- Iron return path of a relay's AC magnet, and its frame.
- Datum: coil axis at the pole face; x rearwards, z up.
- Core: its shoulders seat at x 19; behind them a tail, 6 wide (up to 6.2) and 3.8 high, is to be fixed to this part.
- Armature: rocks on an edge at x 0, z 16.9, level with the pole so that it closes flat. It is 18 mm wide there and needs keeping sideways and from dropping.
- Coil's front flange reaches z 14.7.
- Base: two blind pockets, x 19 to 21, y ±7.5 to ±10.5, open at z -18.3 and 5.3 deep.
- Cover: a rib on each side, y ±10.8 to ±12.5, has a slot 2.4 wide, centred on x 20, open at z 10.9 and closed at z 13.3. It is to steady the top of this part against knocks.
- Return spring: 4.2 N, wire 0.5, pulls forwards at z 21.2 on the centreline; its rear hook sits about 15 mm behind the edge.
- Peak flux 5.5e-5 Wb; keep it near 1.5 T.
- 500,000 a year.

5.5e-5 Wb at 1.5 T needs about 37 mm² all the way from the core to the hinge. Strip of 2 mm, 21 mm wide, has 42. Giving 3 mm of width to the spring's anchor leaves 36, at 1.53 T, which is near enough. So the anchor is 3 mm wide, lanced from the top leg and bent up, with no relief slots to rob the iron. The lance's ends may tear, and want watching. Its root sees 4.2 x 4.3 / 2 = 9 MPa.

At the core's hole the rear leg widens to 25 mm, which leaves 37 mm².

Two prongs, 2 mm square in plan, reach past the hinge edge beside the armature and guide it with 0.2 mm a side. The feet have small barbs that bite 0.1 mm into their pockets. Ears near the top of the rear leg stand in the cover's slots with 0.2 mm before and behind, and take a knock off the feet.

It is DC01 steel from a progressive die. Bending alone would not put the edge level with the pole, so the edge is ground with the rear leg's inside on the fixture. Copper under nickel stops rust, and leaves a thin non-magnetic gap against sticking.

The model, in CadQuery:

```python
"""Yoke. Its hinge edge is ground as far from the rear leg as the pole is from the core's shoulders.

The brief's datum, the coil axis at the pole face, lies at x -6, z 50.3 here.
"""

import cadquery as cq
from math import pi, sqrt

TANG_Z = 32
HINGE_X = -6
HINGE_Z = 67.2
YOKE_X, YOKE_Y, YOKE_T, YOKE_R, EAR_Y, EAR_Z = 15, 10.5, 2, 1, 12.5, 63.2
TONGUE_Y, TONGUE_Z, ARCH_Z, WAIST_Z, NOTCH_Z = 4.4, 35.6, 38.8, 42, (56.5, 59.5)
PRONG_W, PRONG_L, TANG_W, TANG_L = 2, 2, 3, 5
HINGE_Y = 11.2  # half width of the armature and over the yoke's prongs: as far as the pole's middle, the iron keeps the core's section
TOOTH_BITE, TOOTH_H, TOOTH_L = 0.1, 0.3, 1.6  # two barbs on each edge of a foot bite into the base
ANCHOR_ROOT, ANCHOR_W, ANCHOR_NECK, ANCHOR_UP, BEND_K = 9.4, 3, 2, 6.3, 0.38
CORE_Z = 50.3
TAIL_H = 3.8
LEAF_T = 1.5
LEAVES = 4
STACK_PLAY = 0.2  # a side, for four leaves of precision strip, 1.5 +/- 0.04 (EN 10140); the stake spreads them
CORE_W = LEAF_T * LEAVES
SPRING_UP = 4.3  # the spring pulls with 4.2 N; pull-in is set by bending its anchor


def outline(corners):
    """A flat face through corners (u, v) or (u, v, radius)."""
    points = [c[:2] for c in corners]
    sketch = cq.Sketch().polygon(points + points[:1])
    for u, v, radius in (c for c in corners if c[2:]):
        sketch = sketch.vertices(cq.selectors.NearestToPointSelector((u, v, 0))).fillet(radius).reset()
    return sketch


def both(half):
    """Corners on the +u side, then their mirror images."""
    return half + [(-u, *rest) for u, *rest in half[::-1] if u]


def prism(corners, w, plane="XY"):
    """Extrudes an outline from w[0] to w[1] along the plane's normal."""
    return cq.Workplane(plane).workplane(offset=w[0]).placeSketch(outline(corners)).extrude(w[1] - w[0])


def elbow(x, z, radius, t, y, toward):
    """A right-angle bend about (x, z), y wide to both sides, in the quarter that lies toward (+-x, +-z)."""
    sx, sz = toward
    outer, k = radius + t, sqrt(0.5)
    return (
        cq.Workplane("XZ")
        .moveTo(x + sx * radius, z)
        .lineTo(x + sx * outer, z)
        .threePointArc((x + sx * outer * k, z + sz * outer * k), (x, z + sz * outer))
        .lineTo(x, z + sz * radius)
        .threePointArc((x + sx * radius * k, z + sz * radius * k), (x + sx * radius, z))
        .close()
        .extrude(y, both=True)
    )


def anchor_outline():
    """The spring anchor above its bend: across, and along from the bend."""
    seat, top = SPRING_UP - YOKE_R, ANCHOR_UP - YOKE_R
    notch = [(ANCHOR_W / 2, seat - 1.3, 0.5), (ANCHOR_NECK / 2, seat - 0.5, 0.4), (ANCHOR_NECK / 2, seat + 0.4, 0.4), (ANCHOR_W / 2, seat + 0.8, 0.4)]  # seats the spring's hook
    return both([(ANCHOR_W / 2, 0), *notch, (ANCHOR_W / 2, top, 0.8)])


def anchor_window():
    """Where the anchor lay in the yoke's top before it was lanced and bent up."""
    allowance = pi / 2 * (YOKE_R + BEND_K * YOKE_T)
    return [(ANCHOR_ROOT - (v + allowance if v else 0), u, *r) for u, v, *r in anchor_outline()]


stock = 0

bend_x, bend_z, end = YOKE_X - YOKE_T - YOKE_R, HINGE_Z - YOKE_T - YOKE_R, TANG_Z - TANG_L
inner, prong, rear = YOKE_Y - TANG_W, HINGE_Y - PRONG_W, (YOKE_X - YOKE_T, YOKE_X)
root = TOOTH_BITE - TOOTH_H
teeth = [(root, end, 0.4), *[(out, end + n * TOOTH_L + up) for n in (1, 2) for out, up in ((TOOTH_BITE, -0.2), (TOOTH_BITE, 0), (root, 0))], (0, TANG_Z - 0.8)]
foot = [(TONGUE_Y, TONGUE_Z, 1.4), (TONGUE_Y, ARCH_Z, 1.2), (inner - 0.5, ARCH_Z, 1.2), (inner - 0.5, TANG_Z), (inner, TANG_Z),
        *[(inner - out, *rest) for out, *rest in teeth[::-1]], *[(YOKE_Y + out, *rest) for out, *rest in teeth]]
flank = [(YOKE_Y, WAIST_Z, 1), (EAR_Y, WAIST_Z + 2, 1), (EAR_Y, NOTCH_Z[0], 0.6), (YOKE_Y, NOTCH_Z[0], 1), (YOKE_Y, NOTCH_Z[1], 1), (EAR_Y, NOTCH_Z[1] + 1.5, 1),
         (EAR_Y, EAR_Z, 0.8), (YOKE_Y, EAR_Z, 0.8), (YOKE_Y, bend_z)]
top = [(YOKE_Y, bend_x), (YOKE_Y, HINGE_X + 3, 1), (HINGE_Y, HINGE_X + 1.5, 1), (HINGE_Y, HINGE_X - PRONG_L, 0.5), (prong, HINGE_X - PRONG_L, 0.5), (prong, HINGE_X - stock)]

core_slot = (
    cq.Workplane("YZ", origin=(rear[0], 0, CORE_Z))
    .rect(CORE_W + 2 * STACK_PLAY, TAIL_H + 0.2)
    .extrude(YOKE_T)
)

yoke = (
    prism(both(foot + flank), rear, "YZ")
    .union(elbow(bend_x, bend_z, YOKE_R, YOKE_T, YOKE_Y, (1, 1)))
    .union(prism([(x, y, *r) for y, x, *r in both(top)], (HINGE_Z - YOKE_T, HINGE_Z)))
    .cut(prism(anchor_window(), (HINGE_Z - YOKE_T, HINGE_Z)))
    .union(elbow(ANCHOR_ROOT, HINGE_Z + YOKE_R, YOKE_R, YOKE_T, ANCHOR_W / 2, (-1, -1)))
    .union(prism([(u, HINGE_Z + YOKE_R + v, *r) for u, v, *r in anchor_outline()], (ANCHOR_ROOT - YOKE_R - YOKE_T, ANCHOR_ROOT - YOKE_R), "YZ"))
    .cut(core_slot)
)

result = yoke
```
